Both motors and the electronics of a pool robot need a dry box, tight at 5 m and tested at 0.5 bar from inside. Datum: x rearward from the front axle, y toward the drive side, z up from the ground.

- Lid at z 122. From it hangs a pump motor, 58 × 86 mm, at (70, 0). Its 2.9 mm screws stand at x −1.5 and 117.5, y −75 to 95 in steps of 42.5, and at (35, −107.5), (81, −107.5), (36, 119.5), (80, 119.5).
- Drive motor, 42 × 107 mm, along y at x 36.2, z 84.6. Its cap closes a 46 mm port at y 134, with 2.9 mm screws on a 65 mm circle at 10°, 125° and 255°, counted from x toward z.
- Board on a 68 × 54 mm hole pattern, centred at (62, −62), z 66.
- Drying bag, 36 × 44 × 10 mm, at (84, 70).
- Chassis seats at x 44 and 96, y ±78, z 40, for 4.2 mm screws.
- A brush tunnel of 42.8 mm radius runs along y at x −17.1, z 34.9.

40,000 a year.

Pressure, creep and chlorinated water decide the material: PP with 30% glass resists the water and is much stiffer than plain PP. It is injection moulded with 3 mm walls. At 0.5 bar, a floor 98 mm wide would see at most 0.05 × 98² / (2 × 3²) = 27 MPa, even without its ribs and cup.

The floor lies at z 54. Only the pump motor reaches lower, so it gets its own round cup down to z 26. A 45° face along the front lower edge clears the brush tunnel by about 0.5 mm.

The top flange holds a groove 1.9 mm deep for a 2.5 mm O-ring, which is squeezed by 24% when new. The screw bosses stand outside the groove, so no screw hole can leak inward.

A side core forms the drive port. Ribs tie its three screw bosses to the port's wall. Feet reach down to the chassis seats, with blind holes. Inside, four posts carry the board, and four low ribs squeeze the drying bag.

The model, in build123d:

```python
"""Motor housing."""

import math
from build123d import *

LARGE_R = 70
LARGE_AXLE = (0, LARGE_R)
MODULE = 2
RING_TEETH = 52
PINION_TEETH = 13
MESH = MODULE * (RING_TEETH - PINION_TEETH) / 2
DRIVE_ANGLE = 22
UNIT_FEET, UNIT_SEAT = [(x, y) for x in (44, 96) for y in (-78, 78)], 40
BIG, SMALL = (4.2, 3.3, 8.4), (2.9, 2.3, 6.2)  # thread-forming screws: thread, pilot hole, boss
HOUSING, HOUSING_R, HOUSING_FLOOR, HOUSING_TOP, HOUSING_FLANGE = (6, 110, -100, 112), 14, 54, 122, 11.5
SCREW_ROW, SCREW_PITCH, PORT_SCREW = -75, 42.5, (36, 119.5)  # close enough to keep the cover down on its O-ring; one stands over the drive port
HOUSING_SCREWS = [(x, SCREW_ROW + k * SCREW_PITCH) for x in (-1.5, 117.5) for k in range(5)] + [(35, -107.5), (81, -107.5), (80, PORT_SCREW[1]), PORT_SCREW]
CAP_Y = 134
CAP_PCD = 65
CAP_SCREWS = (10, 125, 255)
PORT_D = 46
PUMP = (70, 0)
PUMP_MOTOR_D = 58
PUMP_MOTOR_L = 86
BOARD_AT = (62, -62, 66)
BOARD_HOLES = (68, 54)
DESICCANT, DESICCANT_AT = (36, 44, 10), (84, 70)


def polar(radius, angle, about=(0, 0)):
    return about[0] + radius * math.cos(math.radians(angle)), about[1] + radius * math.sin(math.radians(angle))


DRIVE_AXLE = polar(MESH, DRIVE_ANGLE, LARGE_AXLE)
SIDES = (-1, 1)
NEAR = Plane.XZ  # sketches in x and z; heights count toward -y


def counter_clockwise(points):
    return points if sum(a[0] * b[1] - a[1] * b[0] for a, b in zip(points, [*points[1:], points[0]])) > 0 else points[::-1]


def outline(points, radius=0):
    """A closed polygon as a face, with its corners rounded."""
    face = Face(Wire.make_polygon([(*p, 0) for p in counter_clockwise(points)]))
    return face.fillet_2d(radius, face.vertices()) if radius else face


def oblong(x0, x1, y0, y1, radius=0):
    return outline([(x0, y0), (x1, y0), (x1, y1), (x0, y1)], radius)


def circle(d, at=(0, 0)):
    return Face(Wire.make_circle(d / 2, Plane((*at[:2], 0))))


def grown(box, by):
    return box[0] - by, box[1] + by, box[2] - by, box[3] + by


def beside(line, by, closed=False):
    """The polyline that runs at a distance to the left of another."""
    ways = [(Vector(*b) - Vector(*a)).normalized() for a, b in zip(line, [*line[1:], line[0]] if closed else line[1:])]
    pairs = zip([ways[-1], *ways], ways) if closed else zip([ways[0], *ways], [*ways, ways[-1]])
    steps = [Vector(-a.Y - b.Y, a.X + b.X) * (by / (1 + a.dot(b))) for a, b in pairs]
    return [(p[0] + s.X, p[1] + s.Y) for p, s in zip(line, steps)]


def inset(points, by):
    """A counter-clockwise polygon, smaller all round."""
    return beside(points, by, closed=True)


def band(line, left, right):
    return outline(beside(line, left) + beside(line, -right)[::-1])


def prism(sketch, z0, z1, draft=1.0, on=Plane.XY):
    """The sketch drawn from height z0 to z1, narrowing on its way by the draft."""
    way = Vector(0, 0, abs(z1 - z0))
    edges = sketch.outer_wire().order_edges()
    if draft and all(edge.geom_type == GeomType.LINE for edge in edges):
        corners = counter_clockwise([tuple(edge @ 0)[:2] for edge in edges])
        solid = between(outline(corners), 0, outline(inset(corners, way.Z * math.tan(math.radians(draft)))), way.Z)
    else:
        solid = Solid.extrude_taper(sketch, way, draft) if draft else Solid.extrude(sketch, way)
    return (solid.mirror(Plane.XY) if z1 < z0 else solid).moved(on.location * Location((0, 0, z0)))


def across(sketch, y0=-250, y1=250):
    """A sketch in x and z, drawn straight across the robot."""
    return prism(sketch, -y1, -y0, 0, NEAR)


def between(first, z0, second, z1, on=Plane.XY):
    return Solid.make_loft([(on.offset(z) * sketch).outer_wire() for sketch, z in ((first, z0), (second, z1))], ruled=True)


def listed(things):
    return things if isinstance(things, list) else [things]


def pad(sketches, z0, z1, draft=1.0, on=Plane.XY):
    add([prism(sketch, z0, z1, draft, on) for sketch in listed(sketches)])


def pocket(sketches, z0, z1, draft=1.0, on=Plane.XY):
    cut([prism(sketch, z0, z1, draft, on) for sketch in listed(sketches)])


def drill(places, d, z0, z1, on=Plane.XY):
    """Holes that plain core pins form."""
    pocket([circle(d, at) for at in listed(places)], z0, z1, 0, on)


def cut(solids):
    add(solids, mode=Mode.SUBTRACT)


def pilot(places, d, z0, z1, on=Plane.XY):
    """Deep holes on tapered pins; d holds half way down."""
    pocket([circle(d + abs(z1 - z0) * 0.012, at) for at in listed(places)], z0, z1, 0.7, on)


def post(d, at, z0, z1, draft=1.0, on=Plane.XY):
    """A round post of diameter d at z1 that thickens toward its root at z0."""
    return prism(circle(d + 2 * abs(z1 - z0) * math.tan(math.radians(draft)), at), z0, z1, draft, on)


def less(first, *others):
    return Compound(Compound(listed(first.cut(*others))).solids())


def housing_body(inside):
    """The housing's tub, so far inside its outer face."""
    plan = oblong(*grown(HOUSING, -inside), HOUSING_R - inside)
    x, z = polar(29.5 - inside, 225, DRIVE_AXLE)
    tub = less(prism(plan, HOUSING_TOP, HOUSING_FLOOR + inside), across(outline([(x - 30, z + 30), (x + 30, z - 30), (x - 30, z - 30)])))
    return tub.fuse(prism(circle(PUMP_MOTOR_D + 13 - 2 * inside, PUMP), HOUSING_FLOOR + 8, HOUSING_TOP - PUMP_MOTOR_L - 10 + inside))


def flange_plan(out):
    return oblong(*grown(HOUSING, out), HOUSING_R + out)


CAP_SPOTS = [polar(CAP_PCD / 2, turn, DRIVE_AXLE) for turn in CAP_SCREWS]
BOARD_SCREWS = [(BOARD_AT[0] + u * BOARD_HOLES[0] / 2, BOARD_AT[1] + v * BOARD_HOLES[1] / 2) for u in SIDES for v in SIDES]

port, wall, floor = PORT_D, HOUSING[3] - 2.5, HOUSING_FLOOR + 3
with BuildPart() as part:
    add(housing_body(0))
    pad(flange_plan(HOUSING_FLANGE), HOUSING_TOP, HOUSING_TOP - 3.4, 0)
    add(between(flange_plan(HOUSING_FLANGE), HOUSING_TOP - 3.4, flange_plan(-1), HOUSING_TOP - 4.2))
    add(post(port + 8.4, DRIVE_AXLE, 10 - HOUSING[3], -CAP_Y, 0.9, NEAR))  # port for the drive cap
    add([post(SMALL[2], at, -wall, -CAP_Y, 0.7, NEAR) for at in CAP_SPOTS])
    add([prism(band([polar(port / 2 + 1, turn, DRIVE_AXLE), polar(CAP_PCD / 2 - 2, turn, DRIVE_AXLE)], 1.3, 1.3), -wall, -CAP_Y, 0.6, NEAR) for turn in CAP_SCREWS])
    x, y = PORT_SCREW
    add(prism(oblong(x - SMALL[2] / 2 - 0.3, x + SMALL[2] / 2 + 0.3, DRIVE_AXLE[1] + port / 2 + 1, HOUSING_TOP - 2), -wall, -y, 0.6, NEAR))  # ties the boss over the port to the wall
    cut(housing_body(3))
    pocket(circle(port, DRIVE_AXLE), -CAP_Y, 14 - HOUSING[3], 0.6, NEAR)
    pilot(CAP_SPOTS, SMALL[1] - 0.05, -CAP_Y, -HOUSING[3], NEAR)
    cut(less(prism(flange_plan(3), HOUSING_TOP, HOUSING_TOP - 1.9, 0), prism(flange_plan(-0.4), HOUSING_TOP + 1, HOUSING_TOP - 3, 0)))  # groove for a 2.5 mm O-ring
    add([post(SMALL[2], at, HOUSING_TOP - 3, HOUSING_TOP - 13) for at in HOUSING_SCREWS] + [post(BIG[2], at, HOUSING_FLOOR + 1, UNIT_SEAT) for at in UNIT_FEET] + [post(SMALL[2], at, floor - 1, BOARD_AT[2]) for at in BOARD_SCREWS])
    (x, y), (u, v) = DESICCANT_AT, (DESICCANT[0] / 2 - 0.6, DESICCANT[1] / 2 - 0.6)
    fence = [(x - 8, x + 8, y - v - 1.5, y - v), (x - 8, x + 8, y + v, y + v + 1.5), (x - u - 1.5, x - u, y - 8, y + 8), (x + u, x + u + 1.5, y - 8, y + 8)]  # they squeeze the desiccant bag
    pad([oblong(*rib) for rib in fence], floor - 0.5, floor + 11)
    pilot(HOUSING_SCREWS, SMALL[1], HOUSING_TOP, HOUSING_TOP - 11.5)
    pilot(UNIT_FEET, BIG[1], UNIT_SEAT, HOUSING_FLOOR)
    drill(BOARD_SCREWS, SMALL[1], BOARD_AT[2], floor)

result = part.part
```
